- Closes the mouth of a 2 t lifting hook so that a slack sling can't slip out. It never carries the load.
- Datum: the pivot, a 4 mm rivet through a lug on the hook, 6 mm thick.
- Shut, it rests on the inside of the hook's tip, 50.5 mm from the pivot along the latch and 7 mm to the tip's side. The tip is about 14 mm thick there and narrows to a ridge.
- It swings 65° inward, pushed by hand or sling.
- A torsion spring of 0.7 mm wire sits on the rivet beside the lug: 6.5 mm outside, reaching 7.75 mm from the lug's middle. It gives 18 to 43 N mm.
- Used in the wet now and then, and knocked about daily.
- Quantity: 3,000 a year.

A folded channel suits this: two cheeks hold the rivet, and the web between them closes the hook's mouth. It is 18 mm wide in 1.2 mm sheet, so 15.6 mm remains inside. That just takes the lug in the middle and the spring beside it.

The web stands 7 mm from the pivot's line, where the hook's tip meets it. The latch reaches 53 mm from the pivot, and a shallow notch in its end, 2.5 mm deep, straddles the ridge of the tip and steadies it against side knocks.

The cheeks are 13 mm deep round the pivot, which leaves 4 mm of steel beside the hole. They taper to 3.8 mm toward the tip, where only stiffness is needed.

DC01 folds tightly without cracking. The blank is laser-cut, folded over a mandrel, tumbled to take the edges off for fingers and slings, and zinc plated.

The part in CadQuery (millimetres):

```python
"""Latch."""

import cadquery as cq

LATCH_L = 53
LATCH_FORK = 50.5
LATCH_W = 18
LATCH_WEB = 7
LATCH_T = 1.2
LATCH_EYE = 6
LATCH_NOTCH = 14

half, web, eye = LATCH_W / 2, LATCH_WEB, LATCH_EYE

# hangs along -Y from its pivot
channel = (
    cq.Workplane("XY")
    .box(web + eye, LATCH_L + eye, LATCH_W, centered=(False, False, True))
    .edges("|Y and >X")
    .fillet(2 * LATCH_T)
)
inside = (
    cq.Workplane("XY")
    .box(web + eye - LATCH_T, LATCH_L + eye, LATCH_W - 2 * LATCH_T, centered=(False, False, True))
    .edges("|Y and >X")
    .fillet(LATCH_T)
)
channel = channel.cut(inside).translate((-eye, -LATCH_L, 0))

side = (
    cq.Workplane("XY")
    .polyline([(web, eye), (-eye, eye), (-eye, -3), (3.2, -18), (3.2, -LATCH_L), (web, -LATCH_L)])
    .close()
    .extrude(half, both=True)
    .edges("|Z")
    .edges(cq.selectors.NearestToPointSelector((3.2, -18, 0)))
    .fillet(6)
    .edges("|Z and <X")
    .fillet(eye - 0.5)
)

pivot = cq.Workplane("XY").circle(4 / 2).extrude(half, both=True)

# the fork straddles the hook's tip
notch = (
    cq.Workplane("YZ")
    .center(-LATCH_NOTCH / 2 - LATCH_FORK, 0)
    .circle(LATCH_NOTCH / 2)
    .extrude(web)
)

result = channel.intersect(side).cut(pivot).cut(notch)
```
